Eight of these posts hold the top plate of a quadcopter 25 mm above its main deck, which comes to 4,000 posts a year. An M3 x 8 screw enters each end, through 2 mm of plate at the top and 2.5 mm at the bottom. Under full thrust a 0.95 kg battery on the top plate presses down at about 7 g. On the rear pair a printed plastic mount is pushed down over the posts and must grip them. No post may be thicker than 5.5 mm, because some stand close to the edges of the plates, and the axes of the front pair are only 2.8 mm from the camera's side plates.

The load is small: 65 N over eight posts is 8 N each. Screw grip and a true length matter more. A 5 mm aluminium bar leaves a 1 mm wall round an M3 thread and stays inside the 5.5 mm limit.

The screws reach 6 and 5.5 mm into the post, so each end is threaded 7 deep and drilled 9. About 5.5 mm of solid metal is left in the middle. Both ends are faced on the lathe, since their distance sets the deck gap. The posts are knurled between plain ends, which gives the printed mount something to bite on, then tumbled and anodised black. A 0.2 chamfer breaks the end edges and still leaves a flat ring for the plate to sit on.

The part in FreeCAD (millimetres):

```python
"""Standoff. M3 at both ends. The knurl between its plain ends, each 1.5 long, is not drawn."""

import math
import FreeCAD as App
import Part
from FreeCAD import Vector

DECK_GAP = 25
POST_D = 5
POST_THREAD = 7
POST_DRILL = 2.5
POST_DRILLED = 9
POST_CHAMFER = 0.2

post = Part.makeCylinder(POST_D / 2, DECK_GAP)
post = post.makeChamfer(POST_CHAMFER, [e for e in post.Edges if isinstance(e.Curve, Part.Circle)])

point = POST_DRILL / 2 / math.tan(math.radians(59))
bore = Part.makeCylinder(1.5, POST_THREAD).multiFuse([
    Part.makeCylinder(POST_DRILL / 2, POST_DRILLED),
    Part.makeCone(POST_DRILL / 2, 0, point, Vector(0, 0, POST_DRILLED)),
]).removeSplitter()
post = post.cut(bore).cut(bore.mirror(Vector(0, 0, DECK_GAP / 2), Vector(0, 0, 1)))

result = post.removeSplitter()
Part.show(result)
```
